A finger turns this wheel to choose one of nine doses on a hand-held pipette, from either side of a body 31 mm wide. From its axis: a 3.2 mm follower pin enters 1.7 mm deep from behind, 8 mm below the axis at the middle setting, and must move 0.5 mm up or down for each 30° click, four clicks each way, while a spring loads it with 4 to 8 N; a sprung 4 mm ball presses on the back with about 6 N, 14.4 mm above the axis. The wheel runs on a 5.7 mm axle that may shift it by 0.5 mm for adjustment, in a room of 18.5 mm radius and 4.4 mm depth that narrows to 16 mm radius at the front, and its setting is read from the front through a window about 9 mm above the axis. We need 20,000 a year.

The wheel must turn a click into 0.5 mm of straight travel and stay where it is put. A spiral groove does this in one moulded piece. I choose acetal because pin, ball and axle all slide on it.

- Diameter 35.6 mm: the rim stands 2.3 mm out of the body on each side. Forty-eight flutes give grip.
- The groove is 3.4 mm wide and 2.2 mm deep in a 4 mm wheel. It runs 126° each way, 6° past the last click, and its ends are the stops.
- At 0.95 mm per radian, 8 N on the pin makes only 8 N mm of torque. The ball's 6 N on flanks that rise at 30° resists with 6 × tan 30° × 14.4 = 50 N mm, so the ball holds the setting.
- The nine notches have 120° flanks and are 1 mm longer radially, so the ball still seats when the axle is adjusted.
- On the front, the digits 1 to 5 mark every second setting, for doses of one to five steps, and dots those between, all sunk 0.5 mm. With plain bars for the digits, a dose of four steps would look like a dose of two. The digits are 3.5 mm high, with the 3 on top at the middle setting and the numbers rising clockwise as seen from the front. A dot on top means the half step between the digits on either side of it, which the window shows too.

The model, in FreeCAD:

```python
"""Stroke wheel. Its back lies on z = 0; at the middle setting, up is +y."""

from math import cos, radians, sin, tan
import FreeCAD as App
import Part
from FreeCAD import Vector

PLAY = 0.2
SNUG = 0.05
PITCH = 0.5
FOLLOWER = 3.2
WHEEL_R = 17.8
WHEEL_Y = (-8.3, -4.3)
WHEEL_RIBS = 48
CLICK = 30
CLICKS = range(-4, 5)
MARK_R = 9
SPIRAL_R, SPIRAL_END, DETENT_R, DIMPLE = 8, 126, 14.4, 0.95
AXLE = 5.8
THROW = 0.5
DIGITS = {  # outlines, from the digit's centre
    1: [(0, -1.75), (0.6, -1.75), (0.6, 1.75), (0.1, 1.75), (-0.7, 1.1), (-0.7, 0.4), (0, 0.95)],
    2: [(-1.1, -1.75), (1.1, -1.75), (1.1, -1.15), (-0.2, -1.15), (1.1, 0.2), (1.1, 1.75),
        (-1.1, 1.75), (-1.1, 1.15), (0.5, 1.15), (0.5, 0.4), (-1.1, -1.2)],
    3: [(-1.1, -1.75), (1.1, -1.75), (1.1, 1.75), (-1.1, 1.75), (-1.1, 1.15), (0.5, 1.15),
        (0.5, 0.3), (-0.5, 0.3), (-0.5, -0.3), (0.5, -0.3), (0.5, -1.15), (-1.1, -1.15)],
    4: [(0.5, -1.75), (1.1, -1.75), (1.1, 1.75), (0.5, 1.75), (0.5, 0.3),
        (-0.5, 0.3), (-0.5, 1.75), (-1.1, 1.75), (-1.1, -0.3), (0.5, -0.3)],
    5: [(-1.1, -1.75), (1.1, -1.75), (1.1, 0.3), (-0.5, 0.3), (-0.5, 1.15), (1.1, 1.15),
        (1.1, 1.75), (-1.1, 1.75), (-1.1, -0.3), (0.5, -0.3), (0.5, -1.15), (-1.1, -1.15)],
}

O = Vector(0, 0, 0)
Z = Vector(0, 0, 1)


def polar(r, angle, z=0):
    return Vector(r * cos(radians(angle)), r * sin(radians(angle)), z)


COVER_TRAVEL = SPIRAL_END / CLICK * PITCH


def turned(*outline):
    """The outline (r, z) revolved about z."""
    points = [Vector(0, r, z) for r, z in outline]
    return Part.Face(Part.makePolygon(points + points[:1])).revolve(O, Z, 360)


def spline(points):
    curve = Part.BSplineCurve()
    curve.interpolate(points)
    return curve


def sagitta_arc(start, end, sagitta):
    """Arc that bulges to the left of the line from start to end."""
    along = (end - start).normalize()
    middle = (start + end) * 0.5 + Vector(-along.y, along.x, 0) * sagitta
    return Part.Arc(start, middle, end)


def notch():
    """Radial notch with sloping sides, on the x axis."""
    depth = DIMPLE - 0.15
    r1 = DIMPLE * tan(radians(60))
    r2 = r1 - depth * tan(radians(60))
    x = DETENT_R - THROW
    points = [Vector(x, -r1, 0), Vector(x, r1, 0), Vector(x, r2, depth), Vector(x, -r2, depth)]
    middle = Part.Face(Part.makePolygon(points + points[:1])).extrude(Vector(2 * THROW, 0, 0))
    ends = []
    for side in (-1, 1):
        centre = Vector(DETENT_R + side * THROW, 0, 0)
        ends.append(Part.makeCone(r1, r2, depth, centre, Z, 180).rotated(centre, Z, -90 * side))
    return middle.multiFuse(ends).removeSplitter()


def digit(n, z, depth):
    """Digit on the y axis, its top outward, cut down from z."""
    points = [Vector(x, MARK_R + y, z) for x, y in DIGITS[n]]
    return Part.Face(Part.makePolygon(points + points[:1])).extrude(Vector(0, 0, -depth))


thick = WHEEL_Y[1] - WHEEL_Y[0]
part = turned((AXLE / 2, 0), (WHEEL_R, 0), (WHEEL_R, 2.2), (15, thick), (AXLE / 2 + 0.05, thick))
part = part.cut([
    Part.makeCylinder(0.75, 2 * thick, polar(WHEEL_R + 0.1, (n + 0.5) * 360 / WHEEL_RIBS, -thick))
    for n in range(WHEEL_RIBS)
])

# spiral groove
inner, outer = (spline([polar(SPIRAL_R + side - n / 8 * COVER_TRAVEL, -90 - n / 8 * SPIRAL_END) for n in range(-8, 9)])
                for side in (-FOLLOWER / 2, FOLLOWER / 2 + PLAY))
groove = Part.Wire([
    inner.toShape(),
    sagitta_arc(outer.EndPoint, inner.EndPoint, FOLLOWER / 2 + SNUG).toShape(),
    outer.toShape(),
    sagitta_arc(inner.StartPoint, outer.StartPoint, FOLLOWER / 2 + SNUG).toShape(),
])
part = part.cut(Part.Face(groove).extrude(Vector(0, 0, 2.2)))

# radial notches for the ball
part = part.cut([notch().rotated(O, Z, 90 + k * CLICK) for k in CLICKS])

# digits at whole steps, rising clockwise from the front; dots at half steps
marks = []
for k in CLICKS:
    if k % 2:
        marks.append(Part.makeCylinder(0.6, 0.5, polar(MARK_R, 90 + k * CLICK, thick - 0.5)))
    else:
        marks.append(digit(3 - k // 2, thick, 0.5).rotated(O, Z, k * CLICK))
part = part.cut(marks)

result = part
Part.show(result)
```
